Fourteen small plates on a cabinet's door name its lamps, controls and incoming supplies, one short name to a plate, with the lettering applied afterwards. Each lies flat on the 3 mm steel door over two tapped M3 holes, level with each other and 55.4 mm apart; from the midpoint between them, the nearest lamp or control begins 17 mm above or below, and beside the lamps a strip of the circuit diagram begins 33.2 mm to one side. Over each control's plate that strip's lower end stands 9.4 mm above the midpoint. One size has to serve all places, indoors at 5 to 40 °C, and the yearly need is 2,100.

The places beside and under the diagram strip set the size for all fourteen. At 63.5 mm wide the plate stays 1.5 mm clear of the strip, and at 18 mm high it leaves 8 mm to the nearest lamp. The tightest gap is over a control's plate, 0.4 mm to the strip's lower end; the plate can shift 0.2 mm up on its screws, which leaves 0.2 mm, so it can't be made any higher.

It is laser-cut from 1.5 mm white acrylic. Sheet needs no tool, gives a plain ground for dark letters and is stiff enough to lie flat between two screws.

The holes are 3.4 mm for M3 screws. Acrylic grows more than the steel door, by about 0.11 mm over 55.4 mm and 35 K, and the 0.4 mm of clearance takes that up, so the plate isn't strained at its holes. From each hole's edge to the plate's end 2.35 mm of material remains.

Between screw heads 5.6 mm across, nearly 50 mm stays free for the name.

The model, in CadQuery:

```python
"""Legend plate."""

import cadquery as cq

LEGEND, LEGEND_SCREWS, LEGEND_SHEET = (63.5, 18), 55.4, 1.5
CLEAR = {3: 3.4, 4: 4.5, 5: 5.5, 6: 6.6, 8: 9, 12: 13.5}


def pair(centres, spacing):
    """Two places side by side about each centre."""
    return [(u + side * spacing / 2, v) for u, v in centres for side in (-1, 1)]


size = LEGEND
thickness = LEGEND_SHEET
corner = 0.5
holes = pair([(0, 0)], LEGEND_SCREWS)
hole = CLEAR[3]

result = (
    cq.Workplane("XY")
    .box(*size, thickness, centered=(True, True, False))
    .edges("|Z")
    .fillet(corner)
    .faces(">Z")
    .workplane(origin=(0, 0, thickness))
    .pushPoints(holes)
    .hole(hole)
)
```
